One housing must hold the clutches and pinion shafts of both wheel drives in a crawler's dry hull. Yearly need: 150.

Datum: the face toward the motors, midway between the two shafts, at shaft height. The shafts lie at x = ±18.5. On each, a magnetic clutch of 30 mm fills the first 30 mm; its lead leaves upward 11 mm in, and it must slide in with the lead attached. Then come two 10 x 26 x 8 bearings. The last ends at 54.5, against the bevel pinion. The pinion pushes sideways with up to 830 N at 60.1.

The hull's floor is 18 mm below the shafts, with M4 threads at x = 0, 17 and 41 mm in, and 3 mm dowels at x = ±18.5, 41 mm in. The motor housing bolts on with M4 at x = 0, 13 mm above and below, and two 3 mm dowels, at x = 35.5, 10.5 mm above, and x = -35.5, 10.5 mm below.

Chains run 15.7 mm above and below shaft height from x = 33.4 outward. Bevel wheels turn from 55.8 mm on. The case mustn't draw off the clutches' field. Weight here helps grip.

Both shafts share one block, so their bores are cut in the same settings and stay parallel. Steel would draw off the clutches' field. Brass C360 doesn't, cuts cleanly to bearing size, and its weight is welcome here.

The block is 80 x 36 x 54.5 mm, with each long edge notched 7.5 x 3 mm for the chains. From the motor side each bore is 30 mm wide and 30 deep for the clutch. The bearing seats, 8 mm deep, are cut from both ends, with a 22 mm bore between. Their centres are 16.5 mm apart, so the near bearing takes 830 x 26.1 / 16.5 = 1310 N.

A 5 mm slot in the roof is open at the mouth, and the clutch slides in with its lead in it. An M3 screw from the side holds each clutch. Two M4 screws go down through the middle web. That web is only 7 mm thick between the clutches, so the front 4.5 mm hole leaves 1.25 mm a side.

The part in CadQuery (millimetres):

```python
"""Gearcase. Holds both clutches and both pinion shafts, each in two 6000 bearings. Each clutch slides in with its lead in a slot that is open to the mouth."""

from math import radians, tan
import cadquery as cq

SNUG = 0.01
MOTOR_X = 18.5
GEARCASE_Y, GEARCASE_L, GEARCASE_W, GEARCASE_H, CLUTCH_D, CLUTCH_L, GEARCASE_SINK = 229, 54.5, 40, 18, 30, 30, 1
PINION_SEAT = (26, 8)
GEARCASE_SCREWS, GEARCASE_DOWELS, PLATE_SCREW_Z = (246, 270), [(s * MOTOR_X, 270) for s in (1, -1)], 13
HOUSING_DOWELS = [(s * 35.5, s * 10.5) for s in (1, -1)]  # they centre the motors on clutches and pinion shafts
PITCH = {4: 0.7}
SIDES = (1, -1)
LEAD_IN = 0.5
POINT = tan(radians(20))  # height of a drill point per radius


def drill(body, plane, profile, places):
    """Cuts a hole, turned from (radius, depth) points about the upright axis of the plane, at each place."""
    tool = cq.Workplane(plane).polyline(profile).close().revolve(360, (0, 0, 0), (0, 1, 0))
    for at in places:
        body = body.cut(tool.translate(at))
    return body


NOTCH = (32.5, 15)
CLUTCH_SCREW_Y, CLUTCH_LEAD_Y, LEAD_SLOT, LEAD_SLOT_Z = 7, 11, 5, 13.5

# Notched for the chains.
x, z = NOTCH
half = [(x, -GEARCASE_H), (x, -z), (GEARCASE_W, -z), (GEARCASE_W, z), (x, z), (x, GEARCASE_H)]
case = (
    cq.Workplane("XZ")
    .polyline(half + [(-px, pz) for px, pz in half[::-1]])
    .close()
    .extrude(-GEARCASE_L)
)

# Lead slots
case = case.cut(
    cq.Workplane("XY", origin=(0, 0, LEAD_SLOT_Z))
    .pushPoints([(s * MOTOR_X, (CLUTCH_LEAD_Y - LEAD_SLOT) / 2) for s in SIDES])
    .slot2D(CLUTCH_LEAD_Y + 2 * LEAD_SLOT, LEAD_SLOT, 90)
    .extrude(GEARCASE_H - LEAD_SLOT_Z)
)

# Clutch bores and bearing seats
clutch_r, seat_r, seat_l = CLUTCH_D / 2, (PINION_SEAT[0] - SNUG) / 2, PINION_SEAT[1]
case = drill(case, "XY", [
    (0, 0),
    (clutch_r + LEAD_IN, 0),
    (clutch_r, LEAD_IN),
    (clutch_r, CLUTCH_L),
    (seat_r + LEAD_IN, CLUTCH_L),
    (seat_r, CLUTCH_L + LEAD_IN),
    (seat_r, CLUTCH_L + seat_l),
    (11, CLUTCH_L + seat_l),
    (11, GEARCASE_L - seat_l),
    (seat_r, GEARCASE_L - seat_l),
    (seat_r, GEARCASE_L - LEAD_IN),
    (seat_r + LEAD_IN, GEARCASE_L),
    (0, GEARCASE_L),
], [(s * MOTOR_X, 0, 0) for s in SIDES])

# Reamed dowel holes to the housing
case = drill(
    case, "XY",
    [(0, 0), (1.8, 0), (1.5, 0.3), (1.5, 4), (1.4, 4), (1.4, 4.6), (0, 4.6 + 1.4 * POINT)],
    [(px, 0, pz) for px, pz in HOUSING_DOWELS],
)

# M4 threads for the plate
core_r, deep = (4 - PITCH[4]) / 2, 9.5 + 1.5 * PITCH[4] + 0.1
case = drill(
    case, "XY",
    [(0, 0), (2, 0), (2, 9.5), (core_r, 9.5), (core_r, deep), (0, deep + core_r * POINT)],
    [(0, 0, s * PLATE_SCREW_Z) for s in SIDES],
)

# Sunk screws
case = (
    case.faces(">Z")
    .workplane(origin=(0, 0, 0))
    .pushPoints([(0, y - GEARCASE_Y) for y in GEARCASE_SCREWS])
    .cboreHole(4.5, 7.5, GEARCASE_SINK)
)

# M3 threads for the clutch screws
for s in SIDES:
    case = case.cut(cq.Workplane(obj=cq.Solid.makeCylinder(
        1.5,
        GEARCASE_W - MOTOR_X - CLUTCH_D / 2,
        cq.Vector(s * GEARCASE_W, CLUTCH_SCREW_Y, 0),
        cq.Vector(-s, 0, 0),
    )))

# Dowel holes in the underside
dowel_r = 3.05 / 2
case = drill(
    case, "XZ",
    [(0, 0), (dowel_r, 0), (dowel_r, 5), (0, 5 + dowel_r * POINT)],
    [(px, y - GEARCASE_Y, -GEARCASE_H) for px, y in GEARCASE_DOWELS],
)

result = case
```
